This part is the backbone of a television. It holds the LCD module, two boards and the cover that passes the set's weight (about 120 N) to the stand. Datum: picture centre; X right, Y up from behind, Z rearward from the bezel's face, which is 6.5 mm ahead of the module, mm.

- Module: up to 638.05 × 380.3, back at Z 47, but at Z 42.4 round the cover's and bracket's screws, M4 threads at (±305, ±175), leads at (−228, 45) and (−6, −20).
- Bezel bosses at Z 15, 2.9 mm screws: X 0/±140/±280, Y ±199.5; X ±328.5, Y ±110.
- Boards, undersides at Z 59, M3: X −186/−34, Y −110/106; (−128, −110), (−140, −45), (−90, 48), (−34, 50); X 22/165, Y −108/8/154; (92, −108), (22, 88).
- Cover and bracket, M3: X −186/−10/150, Y −128/174; X 186, Y −112/9/158.
- M4 earth: (−10, −100).
- Shut the 32 mm gap under the mains inlet: X −158, inside Y −119.5, up to Z 60.6.
- 100,000 a year.

A shallow tray does all of this: a deck behind the module, four walls round it, and flanges that sit on the bezel's bosses. At 100,000 a year it comes from a progressive die, in 1 mm galvanised DX51D, which needs no plating afterwards and earths the boards.

The walls stand 640 × 382 mm apart inside, so the largest module has 0.85 mm or more on every side. They stop short of the corners, so nothing has to be joined there. All bends share a 1 mm inside radius. The end walls have 50 mm gaps, through which the strip carries the part along the die.

One millimetre is too thin to tap, so 4.2 mm holes take clinched standoffs and nuts. The nuts stand 1.5 mm ahead of the deck, where the module leaves 4.6 mm. The module's holes are 5 mm, which allows for scatter in its M4 threads. Two of the deck's eight windows pass the module's leads.

Under the inlet a 40 mm wide tab is cut free on three sides and bent up to Z 60.3, 0.3 mm below the inlet.

CAD program (FreeCAD, mm):

```python
"""Main frame."""

import FreeCAD as App
import Part
from FreeCAD import Vector

BOSS_Z = 15
CLEAR_3 = 3.4
PANEL_D = 40.5
PANEL_Z = 6.5
PANEL_SCREWS, PANEL_HOLE = [(x, y) for x in (-305, 305) for y in (-175, 175)], 5
SHEET, SHEET_R, CLINCH, FLANGE, FRAME_X, FRAME_Y, CABLE_GAP = 1, 1, 4.2, 14, 320.5, 191.5, 50
FRAME_Z = PANEL_Z + PANEL_D
DECK_Z = FRAME_Z + SHEET
FRAME_SCREWS = [(x, s * (FRAME_Y + 8)) for x in range(-280, 281, 140) for s in (-1, 1)] + [(s * (FRAME_X + 8), y) for s in (-1, 1) for y in (-110, 110)]
FRAME_WINDOWS = [(x, y, 96, 124) for x in (-256, 256) for y in (-70, 70)] + [(-6, -20, 28, 90), (95, 80, 115, 120), (95, -50, 115, 90), (-100, 135, 170, 40)]
SHIELD_YS = (-120, 166)
SHIELD_SCREWS = [(x, y) for x in (-186, -10, 150) for y in (SHIELD_YS[0] - 8, SHIELD_YS[1] + 8)]
STANDOFF_3 = (4.2, 12)
EARTH_AT = (-10, -100)
POWER_SCREWS = [(x, y) for x in (-186, -34) for y in (-110, 106)] + [(-128, -110), (-140, -45), (-90, 48), (-34, 50)]
MAIN_SCREWS = [(x, y) for x in (22, 165) for y in (-108, 8, 154)] + [(92, -108), (22, 88)]
INLET_X = -158
GUARD_Y, GUARD_W, GUARD_H, RELIEF = SHIELD_YS[0] + 1.4, 40, 12.3, 2
BRACKET_X = 177
BRACKET_SCREWS = [(BRACKET_X + 9, y) for y in (-112, 9, 158)]

XZ = App.Rotation(Vector(1, 0, 0), 90)
YZ = App.Rotation(Vector(1, 1, 1), 120)


def slab(w, h, r, at):
    """A w x h block with rounded corners, from the floor to the deck."""
    block = Part.makeBox(w, h, DECK_Z, Vector(at[0] - w / 2, at[1] - h / 2, 0))
    upright = [e for e in block.Edges if abs(e.tangentAt(e.FirstParameter).z) > 0.9]
    return block.makeFillet(r, upright)


def folded(plane, outline, inner, outer, length, origin=(0, 0, 0)):
    """A sheet profile with its inner and outer corners rounded as bends."""
    points = [Vector(x, y, -length / 2) for x, y in outline]
    part = Part.Face(Part.makePolygon(points + points[:1])).extrude(Vector(0, 0, length))
    for corners, radius in ((inner, SHEET_R), (outer, SHEET_R + SHEET)):
        middles = [Vector(x, y, 0) for x, y in corners]
        edges = [e for e in part.Edges if any(e.CenterOfMass.distanceToPoint(p) < 0.01 for p in middles)]
        part = part.makeFillet(radius, edges)
    part.Placement = App.Placement(Vector(*origin), plane)
    return part


def hat(plane, a, b, top, foot, length):
    """A channel from a to b whose walls end in outward flanges."""
    h = SHEET / 2
    inner = [(a - h, foot + h), (a + h, top - h), (b - h, top - h), (b + h, foot + h)]
    outer = [(a + h, foot - h), (a - h, top + h), (b + h, top + h), (b - h, foot - h)]
    outline = [
        (a - FLANGE, foot + h), inner[0], outer[1], outer[2], inner[3], (b + FLANGE, foot + h),
        (b + FLANGE, foot - h), outer[3], inner[2], inner[1], outer[0], (a - FLANGE, foot - h),
    ]
    return folded(plane, outline, inner, outer, length)


top, foot, root = FRAME_Z + SHEET / 2, BOSS_Z + SHEET / 2, GUARD_Y + SHEET / 2 + SHEET_R + RELIEF

frame = hat(XZ, -FRAME_X, FRAME_X, top, foot, 2 * FRAME_Y - 9).fuse(
    hat(YZ, -FRAME_Y, FRAME_Y, top, foot, 2 * FRAME_X - 9)
).removeSplitter()

for s in (-1, 1):
    frame = frame.cut(slab(40, CABLE_GAP, 2, (s * (FRAME_X + 15), 0)))
for x, y, w, h in FRAME_WINDOWS:
    frame = frame.cut(slab(w, h, 5, (x, y)))

for d, places in (
    (CLEAR_3, FRAME_SCREWS),
    (PANEL_HOLE, PANEL_SCREWS),
    (STANDOFF_3[0], POWER_SCREWS + MAIN_SCREWS),
    (CLINCH, SHIELD_SCREWS + BRACKET_SCREWS),
    (4, [EARTH_AT]),
):
    frame = frame.cut([Part.makeCylinder(d / 2, DECK_Z, Vector(x, y, 0)) for x, y in places])

notch = GUARD_Y - GUARD_H - RELIEF
frame = frame.cut(slab(GUARD_W + 2 * RELIEF, root - notch, 0.8, (INLET_X, (notch + root) / 2)))

near, far = GUARD_Y + SHEET / 2, GUARD_Y - SHEET / 2
guard = folded(
    YZ,
    [(root, FRAME_Z), (far, FRAME_Z), (far, DECK_Z + GUARD_H), (near, DECK_Z + GUARD_H), (near, DECK_Z), (root, DECK_Z)],
    [(near, DECK_Z)],
    [(far, FRAME_Z)],
    GUARD_W,
    origin=(INLET_X, 0, 0),
)

result = frame.fuse(guard).removeSplitter()
Part.show(result)
```
